Cover the left side of a tracked mower's nose, and carry the battery isolator where an operator can reach it.

Origin: the lower of two M6 threads in the chassis' upright side face; x forward, z up, in mm.
- Second M6 thread at (0, 338).
- The side face backs the panel as far forward as x = 66.
- The next panel's edge is at x = -27.
- The front hood's skirt hangs 11 outboard of the side face, down to z = 371. The hood closes the space above z = 390, and its front corner is at x = 302.
- The isolator has a 22 mm threaded bush and belongs at (110, 210).
- The track passes 21 outboard of the side face; beside the panel its top stays below z = 60.

Branches brush along it, and the isolator is turned daily. Quantity: 60 a year.

With the track only 21 mm away at the foot, and branches brushing along above it, the panel must lie flat on the side face with nothing folded outward. I make it from 3 mm S235, stiff enough to stand 230 mm free ahead of its backing without a flange.

It starts 1 mm from the neighbouring panel's edge. Its top is at z = 385, so it tucks 14 mm up behind the hood's skirt and leaves only an 8 mm slit that opens downward. The front edge reaches x = 296 at the top and steps back toward the foot in soft curves.

Two 6.6 mm holes take the M6 screws. The isolator sits in a 22.3 mm hole, 44 mm ahead of the backing, so its nut can be reached from behind.

Everything is cut in one laser pass, then powder-coated.

The model, in CadQuery:

```python
"""Nose panel left, drawn flat: x runs forward and y up, from the mower's own origin. The lower M6 thread, the brief's datum, is at (1410, 380)."""

import cadquery as cq

CLEAR = {3: 3.4, 4: 4.5, 5: 5.5, 6: 6.6, 8: 9, 10: 11, 12: 13.5, 16: 17}
PANEL_T = 3
PANEL_SEAM = 1384
PANEL_FOOT = 365
NOSE_PANEL = [(PANEL_SEAM, PANEL_FOOT), (1500, PANEL_FOOT), (1508, 460), (1645, 612), (1658, 668), (1706, 742), (1706, 765), (PANEL_SEAM, 765)]
NOSE_ROUND = 40  # on the three corners from (1508, 460) to (1658, 668)
NOSE_SCREWS = [(1410, 718), (1410, 380)]
ISOLATOR = (1520, 590)

result = (
    cq.Workplane("XY")
    .polyline(NOSE_PANEL)
    .close()
    .extrude(PANEL_T / 2, both=True)
    .edges("|Z")
    .edges(cq.selectors.BoxSelector((1504, 450, -PANEL_T), (1670, 680, PANEL_T)))
    .fillet(NOSE_ROUND)
    .faces(">Z")
    .workplane(origin=(0, 0, 0))
    .pushPoints(NOSE_SCREWS)
    .hole(CLEAR[6])
    .faces(">Z")
    .workplane(origin=(0, 0, 0))
    .pushPoints([ISOLATOR])
    .hole(22.3)
)
```
